- Last shell of a robot arm, round a force sensor. Datum: tool face z = 0, z toward the arm.
- Tool flange, which must never touch it: disc 63 mm, back at z 8; cone from 42 mm at z 8 to 35 at z 11; boss 27.6 mm beyond. An O-ring on the boss at z 14 needs a 28 mm bore.
- Sensor: 58.9 mm across, underside at z 17.5, held outside radius 21.5 by six M3 on a 51 mm circle (30°, then every 60°) and 3 mm dowels at 60° and 180°. Gauges lie under its middle.
- Wrist: spigot 65.9 mm, z 44.3 to 53.1; eight M3 at z 47.5 from 22.5°; 3 mm dowel at 0°, z 49.3.
- Sealing band, 76 mm, from z 43.9 toward the arm; lip at radius 37.
- M8 panel socket at 180°, z 30; its thread is M8 x 1, not the coarse pitch.
- 35 Nm peak; IP54; 3,000 a year.

The shell is a stepped bore inside a 75 mm cylinder, so it is turned from 6061-T6, then milled, drilled and anodised.

The sensor drops in from the arm's side onto a ledge at z 17.5. Inside radius 21.5 the ledge is cut 1.5 mm lower, which leaves room for the gauges. The six M3 threads are blind, 6 mm deep. Holes drilled through would open into the recess below and let water past the O-ring.

The recess follows the flange's back with 0.5 mm of air, so that the force goes through the sensor. Besides the sensor, only the O-ring touches both, in the 28 mm throat, and carries a little of it.

At the arm's end a collar 3 mm thick slips over the wrist's spigot. Its eight countersunk holes take the screws from outside, under the band, and a 3.1 mm slot finds the dowel.

The socket needs a flat seat: one 11 mm wide, 34 mm from the axis, leaves 4.5 mm of wall for its M8 x 1 thread.

CAD program (build123d, mm):

```python
"""Tool housing."""

from math import cos, dist, radians, sin
from types import SimpleNamespace as Sizes
from build123d import *

TOOL_OFFSET = 99.6
LARGE = Sizes(
    name="Large", rated=108, peak=150, r=58, end=-61.4, gap=14, port=62.4, crotch=2.5, rim=38.5,
    top=66.5, top_tilt=7.5, far_edge=19, near_edge=5, cap_wall=2.5,
    post_r=50, posts={45: 20, 135: 10, 225: 10, 315: 20},  # angle: length of the post under the cap screw
    inner_r=55.2, web=-24, web_t=4, hub_r=22, deck=7, block_w=8, window=(14, -9, 37),  # housing
    gear_r=55, gear_len=34, ring_len=22, brim_t=3.3, race_r=44, pitch_r=31.8,  # size 25 strain wave gear
    spline_r=42.5, spline_w=10, cam_r=30.6, cam_len=12,
    bolt=4, bolt_angles=range(15, 360, 30), gear_bolt_r=51, gear_bolt_len=30, flange_bolts=12, flange_bolt_r=37.5, flange_bolt_len=22,
    stator_r=42.5, air_r=26, rotor_bore_r=20, stack=16, winding=5,  # frameless motor
    bearing="6805", journal_r=12.5, bearing_r=18.5, ball_r=14.5, bearing_w=7, seal_r=16, seal_w=4,
    shaft_bore_r=9, cam_seat_r=14, hub_seat_r=12, key=(3, 8, 1.8),  # key: width, length, depth in the shaft
    tube_r=8, tube_seat_r=7.5, tube_bore_r=6.5, tube_seat=7.5,
    tail=Sizes(name="F6702ZZ", bore_r=7.5, r=10.5, w=4, flange_r=11.5, flange_t=0.8),  # bearing at the cable tube's far end
    brake_angle=180, brake_r=48, wheel_r=22, spoke=(8, 2.6, 14), wheel_seat_r=17.5, hub_flat=16.3, clip=(16.5, 1.5),  # spoke: root, tip, fillet
    pin=Sizes(d=6, length=24, head_d=10),
    friction=Sizes(inner_r=17.7, outer_r=22.7, t=0.55, waves=3, room=1.1, free=3.2, newtons=140), washer_r=22.5,
    preload=Sizes(inner_r=15.5, outer_r=18.1, t=0.5, waves=4, room=1, free=2.1, newtons=150),
    pilot_r=15, shim_r=21, code_r=17.25, reader="iC-MU150", reader_r=13.5, set_angle=182, board_r=53, plate_r=19, way_r=9,
    plug="Mini-Fit", motor_plug="Mini-Fit 3", blade="Wide blade", blade_pitch=5.5,
    sockets={"port": (0, 32), "shaft": (90, 30), "motor": (270, 32), "brake": (153, 44)},
    wire=2.2, riser_r=50, motor_riser_r=52.5, notches={"port": (47.5, 11.8), "motor": (47.5, 11.8)},  # in the board: radius, width
    guard_r=46.7, guard_screws=(105, 285), tab_w=8, shelf=56,
)
SMALL = Sizes(
    name="Small", rated=14, peak=28, r=38, end=-48.5, gap=7.2, port=44, crotch=1.5, rim=25,
    top=57.5, top_tilt=5, far_edge=13, near_edge=11, cap_wall=2.2,
    post_r=31, posts={60: 20, 180: 15, 300: 20},
    inner_r=35.6, web=-21.5, web_t=3, hub_r=14.5, deck=-2, block_w=6, window=(13, -7, 30),
    gear_r=35, gear_len=23.5, ring_len=16.5, brim_t=2.4, race_r=26.5, pitch_r=17.9,  # size 14 strain wave gear
    spline_r=25, spline_w=6, cam_r=16.9, cam_len=9,
    # The gear is ordered with six holes, not the usual eight, whose blocks would run into those of the posts
    bolt=3, bolt_angles=range(0, 360, 60), gear_bolt_r=32, gear_bolt_len=22, flange_bolts=8, flange_bolt_r=22, flange_bolt_len=16,
    stator_r=25, air_r=15, rotor_bore_r=11, stack=8, winding=4,
    bearing="6802", journal_r=7.5, bearing_r=12, ball_r=9.05, bearing_w=5, seal_r=10.5, seal_w=3,
    shaft_bore_r=5, cam_seat_r=8.5, hub_seat_r=7, key=(2, 6, 1.2),
    tube_r=4.5, tube_seat_r=4.25, tube_bore_r=3.25, tube_seat=4.5,
    tail=Sizes(name="MF128ZZ", bore_r=4, r=6, w=3.5, flange_r=6.8, flange_t=0.8),
    brake_angle=150, brake_r=29.5, wheel_r=15, spoke=(6, 2.5, 8), wheel_seat_r=11, hub_flat=10.2, clip=(10.5, 1.2),
    pin=Sizes(d=4, length=14, head_d=8),
    friction=Sizes(inner_r=11.2, outer_r=14.2, t=0.25, waves=3, room=1.1, free=3.1, newtons=30), washer_r=15,
    preload=Sizes(inner_r=10, outer_r=11.6, t=0.4, waves=3, room=1, free=2, newtons=50),
    pilot_r=10, shim_r=14, code_r=14.5, reader="iC-MU", reader_r=11.25, set_angle=160, board_r=34.2, plate_r=12, way_r=6.5,
    plug="Micro-Fit", motor_plug="Micro-Fit 3", blade="Narrow blade", blade_pitch=4,
    sockets={"port": (0, 20), "shaft": (98, 21), "motor": (240, 20), "brake": (104, 29.5)},
    wire=1.4, riser_r=31.5, motor_riser_r=33, notches={"port": (25, 13), "motor": (29, 8.6)},
    guard_r=28.5, guard_screws=(90, 270), tab_w=5, shelf=42,
)
LEAD = 0.4
PRESS = 0.015
LINING_T = 1
PRESSURE_T = 1
WASHER_T = 0.5
WHEEL_T, BOARD_T, PLATE_T, RING_T, DISC_T = 1.5, 1.6, 1.5, 2.5, 1.2
READ_GAP = 1.3  # from the board to a code ring: 0.9 of reader and 0.4 of air
CUP_GAP = 0.5
HUB_LIP = 1.5
GUARD = Sizes(wall=1.2, gap=1.5, edge=0.6, ear=5.8, ear_w=6, screw_out=3.6, screw=2, tap=5, shut_off=3)
TAB = Sizes(bend_r=1.5, relief=2, shelf=6.2, head=2.3, ear=1.5)  # on the rear plates, for the cable ties
TIE = Sizes(w=2.5, t=1, head=4.4, head_h=3.5)
WHEEL_RISE = 7
LOWER_POST = 20
MIDDLE_POST = 10
PIN = Sizes(head_h=2.5, play=0.1, stroke=3, guide=3, wall=2)  # brake pins; the guide rises above the deck
SPRING = Sizes(outer=3.6, wire=0.25, coils=10, free=15.5, fitted=9, bore=4.1)
CLEAR = {2: 2.4, 3: 3.4, 4: 4.5}  # clearance holes
for j in (LARGE, SMALL):  # heights that follow from the stack
    j.band_end = j.end - j.gap
    j.out_face = j.web - j.gear_len
    j.floor = j.web + j.web_t
    j.seat_depth = j.bearing_w + j.seal_w + 0.5
    j.hub_top = j.web + j.seat_depth + 1.2
    j.pocket_floor = j.out_face - j.preload.room - j.seat_depth
    j.nose = j.pocket_floor - j.tube_seat
    j.stack_foot = j.deck - j.stack
    j.hub_foot = j.stack_foot - 1
    j.cam_top = j.out_face + 1 + j.cam_len
    j.wheel = j.deck + WHEEL_RISE
    j.pressure = j.wheel + WHEEL_T + LINING_T
    j.clip_foot = j.pressure + PRESSURE_T + j.friction.room + WASHER_T
    j.guard_roof = j.wheel + WHEEL_T + GUARD.gap
    j.board = j.deck + LOWER_POST
    j.motor_ring = j.board - READ_GAP - DISC_T - RING_T
    j.hub_end = j.motor_ring + RING_T - CUP_GAP
    j.shaft_top = j.hub_end - HUB_LIP
    j.output_ring = j.board + BOARD_T + READ_GAP
    j.plate = j.board + BOARD_T + MIDDLE_POST
    j.ring_seat_r = (j.tube_r + j.tail.bore_r) / 2
    j.tail_foot = j.plate + PLATE_T + j.tail.flange_t - j.tail.w
    j.tube_top = j.tail_foot + j.tail.w + 1
    j.pin_neck = j.wheel + (WHEEL_T - PIN.head_h) / 2
    j.spring_foot = j.pin_neck - j.pin.length - SPRING.fitted
    j.key_heights = (j.cam_top - j.cam_len / 2, j.shaft_top - 7)
    j.tab_root = j.plate_r + PLATE_T
    j.tie_r = j.tab_root - TAB.shelf + TAB.head + TIE.w / 2 + 0.2
    j.recess_r = j.flange_bolt_r + j.bolt / 2 + 1.75
BAND_T = 1.5
SLIDER_T = 0.5
UNDER_BAND = BAND_T + SLIDER_T
WRIST = Sizes(r=SMALL.r, gap=SMALL.gap, length=9.2, spigot_r=33, bolt=3, bolt_len=8, bolts=8, sink=6.9, dowel_depth=6)
DOWEL = 3
DOWEL_LEN = 8
SLOT_DEPTH = 5.8
SUNK = 0.2
FACE = Sizes(r=31.5, proud=6.5, thick=8, back=11, cone=(21, 17.5), recess_r=15.75, recess=6.2, bolt_r=25, bolt=6, pin=6, pin_depth=6.2)
TOOL = Sizes(r=37.5, edge=2, top=TOOL_OFFSET + SMALL.band_end, flat=34, flat_w=11, socket_z=30, socket_thread=8,
             socket_shank=4, bore_r=29.5, ledge=17.5, relief=1.5, throat_r=14, seal_z=14, seal_r=12.4, play=0.5)
SENSOR = Sizes(thick=9, hub_r=13, ring_r=21.5, spoke=8, corner=3.2, hub_bolt_r=9, ring_bolt_r=25.5, pilot_r=4, post=5, gauge_r=14.5,
               bolt_len=14, tap=6, dowels=(60, 180), dowel_hole=3.02)


def polar(r, degrees):
    return r * cos(radians(degrees)), r * sin(radians(degrees))


class Blend(float):
    """A corner's radius, in place of its chamfer."""


def chamfered(points):
    """A closed outline's corners; a third number on a corner is its chamfer, and a blend stays on its corner."""
    result = []
    for before, (r, z, *size), after in zip(points[-1:] + points, points, points[1:] + points[:1]):
        if not size or isinstance(size[0], Blend):
            result.append((r, z, *size))
            continue
        for other in (before, after):
            share = size[0] / dist((r, z), other[:2])
            result.append((r + (other[0] - r) * share, z + (other[1] - z) * share))
    return result


def half_section(points, plane=Plane.XY):
    """Radius and height about the plane's normal, for a revolve."""
    return rounded_outline(chamfered(points), Plane(plane.origin, plane.x_dir, -plane.y_dir))


def rounded_outline(points, plane=Plane.XY):
    """A closed outline; a third number on a corner is its radius."""
    with BuildSketch(plane) as sketch:
        with BuildLine():
            Polyline(*[p[:2] for p in points], close=True)
        make_face()
        for x, y, radius in (p for p in points if len(p) == 3):
            fillet(sketch.vertices().sort_by_distance((x, y, 0))[0], radius)
    return sketch.sketch


def turn(points, plane=Plane.XY, mode=Mode.ADD):
    revolve(half_section(points, plane), Axis(plane.origin, plane.z_dir), mode=mode)


def oblong(x0, x1, width, radius=None):
    return [(x, y, radius) if radius else (x, y) for x, y in ((x0, -width / 2), (x1, -width / 2), (x1, width / 2), (x0, width / 2))]


def spun(angle, z=0):
    """A level plane whose x points along the angle."""
    return Plane((0, 0, z), (*polar(1, angle), 0), (0, 0, 1))


def drill(mouths, d, depth, sink=None):
    """Holes from each mouth (a plane that faces out of the work), countersunk at 90 degrees if sink is given."""
    mouth = [(d / 2, (d - sink) / 2), (sink / 2, 0), (sink / 2, 1), (0, 1)] if sink else [(d / 2, 0), (0, 0)]
    hole = revolve(half_section([(0, -depth), (d / 2, -depth), *mouth], spun(90)), Axis.Z, mode=Mode.PRIVATE)
    with Locations(*mouths):
        add(hole, mode=Mode.SUBTRACT)


def bolt_circle(r, angles, z, way=1):
    return [Plane((*polar(r, a), z), (*polar(1, a), 0), (0, 0, way)) for a in angles]


def radial(r, angles, z, plane=Plane.XY):
    return [Plane(plane.location * Plane((*polar(r, a), z), (0, 0, 1), (*polar(1, a), 0)).location) for a in angles]


def evenly(count, first=0):
    return [first + k * 360 / count for k in range(count)]


def collar_screws(c, plane, r):
    """Where a collar's screws cross the radius r; the plane lies at the collar's root and faces its end."""
    return radial(r, evenly(c.bolts, 180 / c.bolts), c.gap / 2, plane)


def countersink(c):
    """How far the cone's rim lies from the collar's axis, for ISO 10642 heads."""
    return c.r - UNDER_BAND - SUNK + (c.sink - 2.24 * c.bolt) / 2


def pierce_collar(c, plane):
    drill(collar_screws(c, plane, countersink(c)), CLEAR[c.bolt], 5, c.sink)
    slot = oblong(c.spigot_r - 1, c.r, DOWEL + 0.1)
    extrude(rounded_outline(slot, plane.offset(c.length)), SLOT_DEPTH, dir=-plane.z_dir, mode=Mode.SUBTRACT)


def collar_outline(c, root):
    return [(c.r - UNDER_BAND, root), (c.r - UNDER_BAND, root + c.length, LEAD), (c.spigot_r, root + c.length, LEAD), (c.spigot_r, root)]


TOOL_SOCKET = radial(TOOL.flat, [180], TOOL.socket_z)[0]
SENSOR.top = TOOL.ledge + SENSOR.thick


def tool_housing_bore():
    """From the collar down to the throat; the ledge is relieved under the sensor's spokes"""
    relief = TOOL.ledge - TOOL.relief
    return [(TOOL.bore_r, TOOL.top, LEAD), (TOOL.bore_r, TOOL.ledge), (SENSOR.ring_r, TOOL.ledge), (SENSOR.ring_r, relief), (TOOL.throat_r, relief)]


def tool_housing_recess():
    rim, back = FACE.thick + TOOL.play, FACE.back + TOOL.play
    return [(FACE.r + TOOL.play, FACE.proud), (FACE.r + TOOL.play, rim), (FACE.cone[0] + TOOL.play, rim), (FACE.cone[1] + TOOL.play, back), (TOOL.throat_r, back, 0.8)]


def sensor_dowels(r, z=TOOL.ledge):
    return bolt_circle(r, SENSOR.dowels, z)


with BuildPart() as housing:
    turn([(TOOL.r, FACE.proud, TOOL.edge), (TOOL.r, TOOL.top), *collar_outline(WRIST, TOOL.top), *tool_housing_bore(), *tool_housing_recess()[::-1]])
    with BuildSketch(TOOL_SOCKET):
        Rectangle(TOOL.flat_w, TOOL.r)
    extrude(amount=5, mode=Mode.SUBTRACT)
    drill([TOOL_SOCKET], TOOL.socket_thread, 6)
    drill(bolt_circle(SENSOR.ring_bolt_r, evenly(6, 30), TOOL.ledge), 3, SENSOR.tap)  # blind, so that none passes the O-ring
    drill(sensor_dowels(SENSOR.ring_bolt_r), DOWEL - PRESS, DOWEL_LEN / 2 + 1)
    pierce_collar(WRIST, Plane.XY.offset(TOOL.top))

result = housing.part
```
